Design one link of a small robot's track; 46 alike are pinned into each loop. Across the link, places run outward from the wheels' middle plane.

- Pitch 8. Hinge pin 1.1 x 32, with a 1.8 mm head at one end and its last 3 mm knurled. It enters from the outer side and must stay in.
- Sprocket: 20 teeth, in two rings at 13 to 15.5 each side. Teeth are 2.3 wide near the pins and reach 1.6 past the pins' line. The rim lies 1.55 inside that line. Both rings should drive, both ways.
- Idler: two tyres, from 8.5 to 18 each side; the groove between them is free down to radius 17.
- Hinges bend 18 degrees round the wheels and a few degrees backward.
- Pull 12 N; weight 12 N on one wheel.
- The track must find its line again after a sideways push.
- Hard floors, carpet, grit, no lubrication.
- 368,000 a year; one side action at most in the tool.

Dry hinges in grit ask for a tough plastic that slides on steel, so the link is PA6. The mould parts in the plane of the pins, and one side core from the outer edge forms the bores. They step from 1.38 mm down to 1.3 so that the core draws.

Four knuckles hold the pin and two fingers of the next link turn on it. The innermost bore is blind and 1.08 mm, so it grips the knurl. At 12 N the pin presses the fingers with about 1.4 MPa.

A crossbar 4 mm above the pins is the tread. The outer ring's teeth pass through a 4.8 mm window, between crossbar and pin. A lug at the inner end stands between the inner ring's teeth, so that this ring drives too.

Two horns, 4.8 mm high, run in the idler's groove with 0.5 mm of side play. Edges beside the teeth are bevelled by 0.8 mm to lead a stray track back. A flat flap widens the link to 42 mm.

CAD program (CadQuery, mm):

```python
"""Track link. x runs from this link's pin to the next one, y outward, z toward the tread."""

import cadquery as cq

PITCH = 8
KNUCKLE_R = 1.5
HINGE_GAP = 0.25  # from a knuckle to the next link's web
TREAD = 4  # top of the crossbar, above the pins
BAR_W, BAR_TOP_W = 2.4, 2
BAR_X = KNUCKLE_R + HINGE_GAP + BAR_W / 2
BAR_NOTCHES, NOTCH_W, NOTCH_DEPTH = (-8.5, 2.3, 11.5), 1.6, 0.5
LINK_IN, LINK_OUT = -16.5, 25.5
BAR_FLAT, BAR_END = (-13.5, 17.5), 22.7
DIMPLES, DIMPLE_D = ((-14.6, 3), (19.6, 2.8)), 1.1  # place across, floor
LUG_W, LUG_H = 4.5, 2.6  # its nose meets the inner ring as the pin meets the outer one, so that both rings drive both ways
FORKS = ((-12.2, -7.5), (-3.5, 0.5), (5, 11.5), (16.3, 21))
WINDOW = (FORKS[2][1], FORKS[3][0])  # for the outer ring's teeth
LANE_BEVEL, KNUCKLE_BEVEL = (0.8, 1.1), 0.4  # across and up; they lead a stray tooth back into its lane
SIDE_PLAY = 0.2
FINGERS = [(a[1] + SIDE_PLAY, b[0] - SIDE_PLAY) for a, b in zip(FORKS[:2], FORKS[1:3])]
FINGER_FLARE = 0.8
POCKET_RIM, POCKET_DEPTH = 0.7, 0.7  # in the tread side of each finger
PAD_H = 1
FLAP_X = (2.2, 6.9)
HORN_Y, HORN_H, HORN_FOOT, HORN_TIP = 6.8, 4.8, (4.2, 2.4), (1.1, 1)
PIN_D = 1.1
PIN_GRIP, BORE_END = 0.02, 0.8  # the first fork's bore is blind and only just tight: the knurl's crests key into it
FORK_BORES, FINGER_BORES = (PIN_D - PIN_GRIP, 1.3, 1.34, 1.38), (1.3, 1.34)  # stepped so that the cores draw
BORE_SHIFT = 0.09  # the free bores lie this far toward the crossbar, so that a pulled track keeps its pitch
FORK_BORE_X, FINGER_BORE_X = (0,) + (BORE_SHIFT,) * 3, (PITCH - BORE_SHIFT,) * 2


def across(y):
    """The upright plane at y, with x to the right and z up; its normal points to -y."""
    return cq.Workplane("XZ", origin=(0, y, 0))


web = (KNUCKLE_R + HINGE_GAP, PITCH - KNUCKLE_R - HINGE_GAP)
bar_back = BAR_X + BAR_W / 2
nose = bar_back - LUG_W

# crossbar, rounded off at both ends, with its notches and dimples
bar = (
    across(LINK_IN)
    .moveTo(web[0], -KNUCKLE_R)
    .lineTo(BAR_X, -KNUCKLE_R)
    .tangentArcPoint((bar_back, BAR_W / 2 - KNUCKLE_R), relative=False)
    .lineTo(bar_back, 0)
    .lineTo(BAR_X + BAR_TOP_W / 2, TREAD)
    .lineTo(BAR_X - BAR_TOP_W / 2, TREAD)
    .lineTo(web[0], 0)
    .close()
    .extrude(LINK_IN - BAR_END)
)
# lug that lies between the inner ring's teeth
lug = (
    across(LINK_IN)
    .moveTo(nose, PAD_H / 2)
    .lineTo(nose, 0)
    .tangentArcPoint((nose + KNUCKLE_R, -KNUCKLE_R), relative=False)
    .lineTo(BAR_X, -KNUCKLE_R)
    .lineTo(BAR_X, LUG_H)
    .lineTo(web[0], LUG_H)
    .close()
    .extrude(LINK_IN - FORKS[0][0])
)
side = cq.Workplane("YZ").moveTo(BAR_FLAT[0], TREAD)
for y in BAR_NOTCHES:
    side = side.lineTo(y - NOTCH_W / 2, TREAD).lineTo(y, TREAD - NOTCH_DEPTH).lineTo(y + NOTCH_W / 2, TREAD)
side = (
    side.lineTo(BAR_FLAT[1], TREAD)
    .tangentArcPoint((BAR_END, 0), relative=False)
    .lineTo(BAR_END, -KNUCKLE_R)
    .lineTo(LINK_IN, -KNUCKLE_R)
    .lineTo(LINK_IN, TREAD - BAR_FLAT[0] + LINK_IN)
    .tangentArcPoint((BAR_FLAT[0], TREAD), relative=False)
    .close()
    .extrude(PITCH, both=True)
)
link = bar.union(lug).intersect(side)
for y, floor in DIMPLES:
    link = link.cut(cq.Workplane(origin=(BAR_X, y, floor)).circle(DIMPLE_D / 2).extrude(TREAD))

# web on both sides of the window, and the flap at the outer edge
flap_root = FORKS[3][1] + SIDE_PLAY
link = link.union(
    cq.Workplane()
    .polyline([(web[0], FORKS[0][0]), (web[1], FORKS[0][0]), (web[1], WINDOW[0]), (web[0], WINDOW[0])])
    .close()
    .extrude(-KNUCKLE_R)
)
link = link.union(
    cq.Workplane()
    .polyline([
        (web[0], WINDOW[1]), (web[1], WINDOW[1]), (web[1], flap_root), (FLAP_X[1], flap_root), (FLAP_X[1], LINK_OUT),
        (FLAP_X[0] + PAD_H, LINK_OUT), (FLAP_X[0], BAR_END), (web[0], BAR_END),
    ])
    .close()
    .extrude(-KNUCKLE_R)
)
link = link.union(
    cq.Workplane()
    .polyline([(BAR_X, WINDOW[1]), (web[1], WINDOW[1] + FINGER_FLARE), (web[1], FORKS[3][1] - FINGER_FLARE), (BAR_X, FORKS[3][1])])
    .close()
    .extrude(PAD_H)
)

# four forks hold the pin; two fingers turn on the next link's
for spans, bores, places, pin_x in ((FORKS, FORK_BORES, FORK_BORE_X, 0), (FINGERS, FINGER_BORES, FINGER_BORE_X, PITCH)):
    for (y0, y1), bore, bore_x in zip(spans, bores, places):
        knuckle = (
            across(y0)
            .moveTo(BAR_X, KNUCKLE_R)
            .lineTo(pin_x, KNUCKLE_R)
            .tangentArcPoint((pin_x, -KNUCKLE_R), relative=False)
            .lineTo(BAR_X, -KNUCKLE_R)
            .close()
            .moveTo(bore_x, 0)
            .circle(bore / 2)
            .extrude(y0 - y1)
        )
        link = link.union(knuckle)
link = link.union(across(FORKS[0][0]).circle(PIN_D / 2).extrude(-BORE_END))
for y0, y1 in FINGERS:
    link = link.union(
        cq.Workplane()
        .polyline([(BAR_X, y0 - 2 * FINGER_FLARE), (web[1], y0), (web[1], y1), (BAR_X, y1 + 2 * FINGER_FLARE)])
        .close()
        .extrude(KNUCKLE_R)
    )
flare = 2 * FINGER_FLARE * (web[1] - bar_back) / (web[1] - BAR_X)
for y0, y1 in FINGERS:
    link = link.cut(
        cq.Workplane(origin=(0, 0, KNUCKLE_R))
        .polyline([
            (bar_back, y0 + POCKET_RIM - flare), (web[1], y0 + POCKET_RIM),
            (web[1], y1 - POCKET_RIM), (bar_back, y1 - POCKET_RIM + flare),
        ])
        .close()
        .extrude(-POCKET_DEPTH)
    )

# bevels beside the teeth's two lanes, on the web and round the knuckles
for y, way in ((FORKS[0][0], 1), (WINDOW[0], -1), (WINDOW[1], 1)):
    link = link.cut(
        cq.Workplane("YZ", origin=(bar_back, 0, 0))
        .polyline([(y, -KNUCKLE_R), (y + way * LANE_BEVEL[0], -KNUCKLE_R), (y, LANE_BEVEL[1] - KNUCKLE_R)])
        .close()
        .extrude(web[1] - bar_back)
    )
    link = link.cut(
        cq.Workplane("YZ")
        .polyline([(y, -KNUCKLE_R), (y + way * KNUCKLE_BEVEL, -KNUCKLE_R), (y, KNUCKLE_BEVEL - KNUCKLE_R)])
        .close()
        .revolve(180, (0, 0, 0), (1, 0, 0))
    )

# guide horns
for y in (HORN_Y, -HORN_Y):
    link = link.union(
        cq.Workplane(origin=(PITCH / 2, y, -KNUCKLE_R))
        .rect(*HORN_FOOT)
        .workplane(offset=-HORN_H)
        .rect(*HORN_TIP)
        .loft()
    )

result = link
```
